Please design the piece that thickens a crusher frame's cheek round the jaw pivots and takes the jaws' side thrust. It is welded to the cheek's inner face, 75 mm from the tool's mid-plane. Two 80 mm pins pass through, 170 mm apart.

Each jaw turns on its pin between two such pieces. Its bush flanges are 110 mm across, with faces 56.4 mm from the mid-plane, and want 0.1 mm of play on each side. The jaws are slid in from outside, along the line through both pins.

A stalled cut pushes the pins apart with 550 kN each per side, shared with the 25 mm cheek by thickness. The cheek's edge runs 68 mm from the pins' centres, and a cross plate stands 100 mm behind them. Grease, dust and water get in. 400 a year.

One plate round both pivots serves better than two rings: the pins are pushed apart, and the steel between them ties them together. It is a slot shape with ends of 64 mm radius, which leaves 4 mm to the cheek's edge.

The plate is 20 mm thick and faced by 1.5 where the jaws run, which puts the face 56.5 mm from the mid-plane and gives the 0.1 of play. The faced areas are 120 mm wide and run out at the ends; otherwise the jaws' flanges couldn't slide in.

The remaining 18.5 mm takes about 234 kN. Outside each bore that shears 2 x 24 x 18.5 mm² at about 260 MPa, too much for S355, so I use 450 HB wear steel. Between the pins the tie carries only 91 MPa.

It is laser-cut and rough-bored, then bored and faced after welding, square to the pins.

CAD program (CadQuery, mm):

```python
"""Cheek boss. It ties the two pivots together.

Z = 0 is the jaws' side before facing, 55 mm from the tool's mid-plane; the cheek's inner face lies at Z = 20. Y runs through both pins.
"""

import cadquery as cq

LEAD_IN = 1
PIVOT_Z = 85
BOSS_D, DOUBLER_T = 128, 20  # the plates inside the cheeks
BOSS_FACE_D, BOSS_FACED = 120, 1.5  # the jaws' thrust faces, cut square to the bores after welding, and open outward to let the jaws in
MAIN_PIN_D = 80

PIVOTS = [(0, PIVOT_Z), (0, -PIVOT_Z)]


def boss_blank():
    return cq.Workplane("XY").slot2D(2 * PIVOT_Z + BOSS_D, BOSS_D, 90)


boss = boss_blank().extrude(DOUBLER_T)

faced = (
    cq.Workplane("XY")
    .rarray(1, 2 * PIVOT_Z + BOSS_D, 1, 2)
    .slot2D(BOSS_D + BOSS_FACE_D, BOSS_FACE_D, 90)
    .extrude(BOSS_FACED)
)
boss = boss.cut(faced)

jaw_side = cq.Plane(origin=(0, 0, BOSS_FACED), xDir=(1, 0, 0), normal=(0, 0, -1))
boss = (
    boss.copyWorkplane(cq.Workplane(jaw_side))
    .pushPoints(PIVOTS)
    .cskHole(MAIN_PIN_D, MAIN_PIN_D + 2 * LEAD_IN, 90)
)

result = boss
```
